Three glass doors slide open round the weighing chamber of a laboratory balance. Each needs a grip on its outer side that gloved fingers can pull.

- **Seat:** a plastic disc on the glass, flat between 4.6 and 17 mm diameter.
- **Screw:** a 2.2 mm thread-forming screw comes through the disc on its axis and stands 8.8 mm out of the flat face. It clamps grip, discs and glass together.
- **Force:** the doors slide with under 3 N. Allow for 10 N along the glass, applied at the grip's far end.
- **Room:** at most 30 mm out from the disc, because other instruments stand close by.
- **Cleaning:** wiped with water or 70% ethanol.
- **Quantity:** 9,000 a year.

The grip has to stay square on its disc under a sideways pull, and one screw must hold it. I mould it in ABS as a hollow cap, 18 mm across at the base, 14 mm at the tip and 16 mm tall.

The wide rim does the steadying. With 10 N at the tip and the disc's flat ending at 8.5 mm radius, the screw has to hold 10 x 16 / 8.5 = 19 N.

A solid plug this thick would sink as it cooled. The side walls are therefore about 2 mm and the end 2.2 mm, with a central boss for the screw. Its pilot hole is 1.85 mm at the mouth and 13.8 mm deep. For the screw's 8.8 mm a hole of 10 mm would do, but the boss would be solid beyond it: with the end it would make a lump 5.5 mm across and 6 mm deep, which would sink in the middle of the tip. The deeper hole leaves the end 2.2 mm thick there too, and the boss's own wall no thicker than 2 mm.

The outside bows slightly and still leans in by about 2 degrees at the base, so the knob leaves a plain two-part mould.

The model, in FreeCAD:

```python
"""Knob."""

from math import radians, tan

import FreeCAD as App
import Part
from FreeCAD import Vector

DRAFT = 1
KNOB_D = 18
KNOB_TIP = 14
KNOB_H = 16


def peg(at, d, z0, z1, angle=DRAFT):
    """A round boss or core pin that narrows from z0 to z1; a negative angle widens it."""
    h = abs(z1 - z0)
    return Part.makeCone(d / 2, d / 2 - h * tan(radians(angle)), h, Vector(*at, z0), Vector(0, 0, z1 - z0))


tip = Vector(KNOB_TIP / 2, 0, KNOB_H)
rim = Vector(KNOB_D / 2, 0, 0)
chord = rim - tip
outward = Vector(-chord.z, 0, chord.x).normalize()
side = Part.Arc(tip, (tip + rim) * 0.5 + outward * 0.35, rim).toShape()
rest = Part.makePolygon([rim, Vector(0, 0, 0), Vector(0, 0, KNOB_H), tip])
profile = Part.Face(Part.Wire([side] + rest.Edges))

knob = profile.revolve(Vector(0, 0, 0), Vector(0, 0, 1), 360)
knob = knob.makeFillet(1, [e for e in knob.Edges if e.BoundBox.ZMin > KNOB_H - 0.01])
knob = knob.cut(peg((0, 0), KNOB_D - 3.6, 0, KNOB_H - 2.2, 7).cut(peg((0, 0), 5.6, KNOB_H, 0)))
knob = knob.cut(peg((0, 0), 1.85, 0, KNOB_H - 2.2, 0.5))  # on past the screw, so that the tip doesn't sink

result = knob
Part.show(result)
```
